- Job: cover the two right-hand rotor rings, seen from the front, of a 70 g quadcopter and spread the light of the LED strips inside them.
- Coordinates in mm from the rotor pattern's centre, z from the ground. Rotor axes (40.5, ±29.5); propeller radius 21.6, its blades turning between z 23.3 and 26.2.
- Frame below: duct wall, radius 24 to 24.95, ends at z 24.5. Outer rim, radius about 29.2, ends at z 27; its inside is at radius 27.9 at z 26.2.
- LED strips lie on the outside of the duct wall, up to z 24.5.
- Screws 1.4 x 4 from below, heads at z 23.4: (54.3, ±53.4), (61, ±11), (30, 0). The frame's lugs there end at z 24.5; above the outer four its rim is cut away to Ø3.8.
- The body shell adjoins at x 26 in the middle and 19.5 beside the rotors. Its tongue, x 26 to 27.8, 4 wide, top at z 27.8, must be held down.
- Air is drawn in over the inner edge. Bumps reach 8 N.
- 200,000 a year, from moulds that open in one line.

Light has to pass but the single LEDs should not show, so I mould it in clear ABS and frost it by the texture of the cavity. That needs no second operation.

Both rings are one piece with 0.95 mm walls, shaped like a 3: each ring is open toward the body, where the shell closes it. The inner edge is rounded to 4.1 mm as an air inlet and runs down to the duct wall at z 24.5. The outer edge is rounded to 1.3 mm and stops on the frame's rim at z 27.

The inner wall stands free above the LED strip, close to the propeller, so four short ribs in each ring brace it. The four outer bosses centre the cover before the screws go in: they are Ø3.55 in the Ø3.8 cut-outs of the frame's rim, with 0.13 mm to spare. Two Ø2 pegs in each ring reach down inside the rim to z 26.2, with 0.2 mm to spare, so they touch only where the rim or the cover is out of shape.

Five bosses take the screws from below, so none shows on top. Between the rings the cover's underside, which already rises toward the body, lies 0.1 to 0.15 mm above the shell's tongue and keeps it down.

The model, in build123d:

```python
"""Right light cover."""

import math
from functools import cache
from build123d import *

WALL = 0.95
DRAFT = 0.75
SEAM_GAP = 0.15
SCREW_D = 1.4
PILOT_D = 1.1
SHORT_SCREW = 4
PILOT_SPARE = 0.6
ROTOR_X, ROTOR_Y = 40.5, 29.5
DUCT_R, RING_R = 24, 29.6
BELL_R, LIP_R, NOTCH_R = 4.1, 1.3, 2.8
SEAM_Z = 24.5
LIP_Z = 27
RING_TOP = 28.8
FRONT_ROOT, REAR_ROOT = -135, 123  # where each ring runs out on a tangent toward the body
SHOULDER_X = (33, 20, 15.5, 10.5)
SHOULDER_RISE = ((-62, 0.1), (-46.5, 1.2), (-31, 3.9), (-15.5, 4.6), (0, 4.6), (15.5, 4.1), (31, 2.8), (46.5, 0.7), (62, 0.1))
COVER_BRIDGE_X, COVER_ROOT_X = 26, 19.5
LUG_R = 27.6
LUG_D = 3.8
LUG_SEAT_Z = 23.4
LUG_ANGLES = (-60, 42)  # on a front ring; the rear rings mirror them
BRIDGE_SCREW = (30, 0)
COVER_PEG_R, COVER_PEG_D, COVER_PEG_Z, COVER_PEG_ANGLES = 26.7, 2, 26.2, (-10, -110)
COVER_RIB_ANGLES = (30, -20, -70, -120)
SIDES = (1, -1)
UP = (Align.CENTER, Align.CENTER, Align.MIN)


def polar(r, angle, about=(0, 0)):
    return about[0] + r * math.cos(math.radians(angle)), about[1] + r * math.sin(math.radians(angle))


def lean(height, draft=DRAFT):
    return abs(height) * math.tan(math.radians(draft))


def brick(xs, ys, zs):
    (x0, x1), (y0, y1), (z0, z1) = sorted(xs), sorted(ys), sorted(zs)
    return Solid.make_box(x1 - x0, y1 - y0, z1 - z0, Plane((x0, y0, z0)))


def prism(outline, start, end, draft=0.0, plane=Plane.XY):
    """An outline drawn at start and extruded to end, narrowing by the draft."""
    wire = lambda points, level: Wire.make_polygon([plane.from_local_coords((*p, level)) for p in points])
    if not draft:
        return Solid.extrude(Face(wire(outline, start)), plane.z_dir * (end - start))
    clockwise = sum((b[0] - a[0]) * (b[1] + a[1]) for a, b in zip(outline, [*outline[1:], outline[0]]))
    narrow = inset_line([outline[-1], *outline, outline[0]], math.copysign(lean(end - start, draft), clockwise))[1:-1]
    sides = [Face(Wire.make_polygon([plane.from_local_coords(p) for p in ((*outline[k - 1], start), (*outline[k], start), (*narrow[k], end), (*narrow[k - 1], end))]))
             for k in range(len(outline))]
    return Solid(Shell([Face(wire(outline, start)), *sides, Face(wire(narrow, end))]))


def post(at, d, root, tip, draft=DRAFT, plane=Plane.XY):
    """A round boss or core pin, d across at its root."""
    foot = Plane(plane.from_local_coords((*at, root)), x_dir=plane.x_dir, z_dir=plane.z_dir * (tip - root))
    if not draft:
        return Solid.make_cylinder(d / 2, abs(tip - root), foot)
    return Solid.make_cone(d / 2, d / 2 - lean(tip - root, draft), abs(tip - root), foot)


def turned(profile, at=(0, 0)):
    """A profile of (radius, height) revolved about an upright axis."""
    face = Face(Wire.make_polygon([(r, 0, z) for r, z in profile]))
    return Solid.revolve(face, 360, Axis.Z).moved(Pos(*at))


def pilot(at, mouth, tip, plane=Plane.XY):
    """The cored hole for a thread-forming screw, with its lead-in."""
    way = math.copysign(1, tip - mouth)
    end = tip + way * PILOT_SPARE
    hole = turned([(0, mouth), (SCREW_D / 2, mouth), (PILOT_D / 2, mouth + way * 0.25), (PILOT_D / 2, end), (0, end)], at)
    return hole.moved(plane.location)


def inset_line(points, by):
    """A polyline moved to its right by a wall's thickness."""
    ways = [(Vector(b) - Vector(a)).normalized() for a, b in zip(points, points[1:])]
    sides = [Vector(w.Y, -w.X) for w in ways]
    moved = [Vector(p) + (a + b) * (by / (1 + a.dot(b))) for p, a, b in zip(points, [sides[0], *sides], [*sides, sides[-1]])]
    return [(p.X, p.Y) for p in moved]


def across(shape):
    return shape.mirror(Plane.YZ)


def four_ways(shape):
    """What is drawn about the origin for the front right rotor, at all four rotors."""
    front = shape.moved(Pos(ROTOR_X, -ROTOR_Y))
    rear = front.mirror(Plane.XZ)
    return [front, rear, across(front), across(rear)]


def ring_points(r, angles):
    """Places on the front right ring, and their images on the rear one."""
    return [(x, way * y) for x, y in (polar(r, a, (ROTOR_X, -ROTOR_Y)) for a in angles) for way in SIDES]


def lug_points():
    return ring_points(LUG_R, LUG_ANGLES)


def wing_plan(inset, z):
    """Two rings, the notch between them, and their tangents into the body."""
    r, root = RING_R - inset, 11
    front, rear = (ROTOR_X, -ROTOR_Y), (ROTOR_X, ROTOR_Y)
    notch = math.sqrt((RING_R + NOTCH_R) ** 2 - ROTOR_Y ** 2)
    meet = math.degrees(math.atan2(ROTOR_Y, notch))
    ahead, behind = polar(r, FRONT_ROOT, front), polar(r, REAR_ROOT, rear)
    roots = [(root, y + (x - root) / math.tan(math.radians(a))) for (x, y), a in ((behind, REAR_ROOT), (ahead, FRONT_ROOT))]
    with BuildSketch(Plane.XY.offset(z)) as plan:
        with BuildLine():
            Polyline(behind, *roots, ahead)
            ThreePointArc(ahead, polar(r, -45, front), polar(r, meet, front))
            ThreePointArc(polar(r, meet, front), (ROTOR_X + notch - NOTCH_R - inset, 0), polar(r, -meet, rear))
            ThreePointArc(polar(r, -meet, rear), polar(r, 45, rear), behind)
        make_face()
    return plan.sketch


@cache
def wing(inset=0.0):
    """The top of the right-hand rings with their bell mouths, and the shoulder that rises to the body."""
    top, far = RING_TOP - inset, ROTOR_X + RING_R + 5
    x0, x1, x2, x3 = (x - 0.4 * inset for x in SHOULDER_X)
    from_rotor = lambda edge: math.hypot((edge @ 0.5).X - ROTOR_X, abs((edge @ 0.5).Y) - ROTOR_Y)
    with BuildPart() as deck:
        for y, rise in SHOULDER_RISE:
            with BuildSketch(Plane.XZ.offset(-y)):
                with BuildLine():
                    Bezier((x0, top), (x1, top), (x2, top + 0.1 * rise), (x3, top + 1.9 * rise))
                    Polyline((x3, top + 1.9 * rise), (x3, 20), (far, 20), (far, top), (x0, top))
                make_face()
        loft()
        extrude(wing_plan(inset, SEAM_Z - inset), amount=20, mode=Mode.INTERSECT)
        with Locations((ROTOR_X, ROTOR_Y, SEAM_Z - 2), (ROTOR_X, -ROTOR_Y, SEAM_Z - 2)):
            Cone(DUCT_R + inset - lean(2), DUCT_R + inset + lean(18), 20, align=UP, mode=Mode.SUBTRACT)
        high = lambda edges: [e for e in edges if e.bounding_box().min.Z > top - 0.5]
        fillet([e for e in high(deck.edges()) if abs(from_rotor(e) - DUCT_R - inset) < 0.3], BELL_R - inset)
        rim = [f for f in deck.faces() if abs(f.normal_at().Z) < 1e-3 and f.center().X > 11.1 and from_rotor(f.edges()[0]) > DUCT_R + 2]
        fillet(high(e for f in rim for e in f.edges()), LIP_R - inset)
    return deck.part


def under_lip():
    """What the lower frame fills under the lips of the rings."""
    with BuildPart() as room:
        add(brick((-90, 90), (-80, 80), (20, LIP_Z)))
        with GridLocations(2 * ROTOR_X, 2 * ROTOR_Y, 2, 2):
            Cylinder(DUCT_R + 2.6, 30, align=UP, mode=Mode.SUBTRACT)
    return room.part


def cover_plan(grow):
    """The part of the right wing that is a light cover."""
    a, b, y = COVER_BRIDGE_X - grow, COVER_ROOT_X - grow, ROTOR_Y
    return [(80, -70), (80, 70), (b, 70), (b, y + 3), (a, y - 3), (a, 3 - y), (b, -y - 3), (b, -70)]


def shell_room():
    """What is left to the shell, seen from the right light cover."""
    return prism([(-80, -70), (-80, 70), *cover_plan(-SEAM_GAP / 2 - 0.1)[2:]], 40, 22, DRAFT)


def hollow_top(solid, room, screws):
    """Takes the room out of a piece of the top skin, and leaves a boss over each screw."""
    with BuildPart() as part:
        add(solid)
        add(under_lip(), mode=Mode.SUBTRACT)
        add(room.cut(*(post(at, LUG_D - 0.05, LIP_Z, 33, 0) for at in screws)), mode=Mode.SUBTRACT)
        add([post(at, LUG_D - 0.25, LIP_Z, SEAM_Z) for at in screws])
        add([pilot(at, SEAM_Z, LUG_SEAT_Z + SHORT_SCREW - 0.1) for at in screws], mode=Mode.SUBTRACT)
    return part.part


@cache
def make_right_light_cover():
    with BuildPart() as cover:
        # ribs brace the inner wall over the light strip, and pegs back up the outer bosses, which centre the cover in the frame's rim
        pegs = ring_points(COVER_PEG_R, COVER_PEG_ANGLES)
        brace = brick((DUCT_R + 0.5, DUCT_R + WALL + 0.7), (-0.4, 0.4), (SEAM_Z + 0.1, RING_TOP))
        braces = [copy for a in COVER_RIB_ANGLES for copy in four_ways(brace.rotate(Axis.Z, a))[:2]]
        room = wing(WALL).cut(*braces, *(post(at, COVER_PEG_D, COVER_PEG_Z, RING_TOP, 0) for at in pegs))
        add(hollow_top(wing().cut(shell_room()), room, [*lug_points(), BRIDGE_SCREW]))
        add([post(at, COVER_PEG_D, LIP_Z, COVER_PEG_Z, 0) for at in pegs])
    return cover.part


result = make_right_light_cover()
```
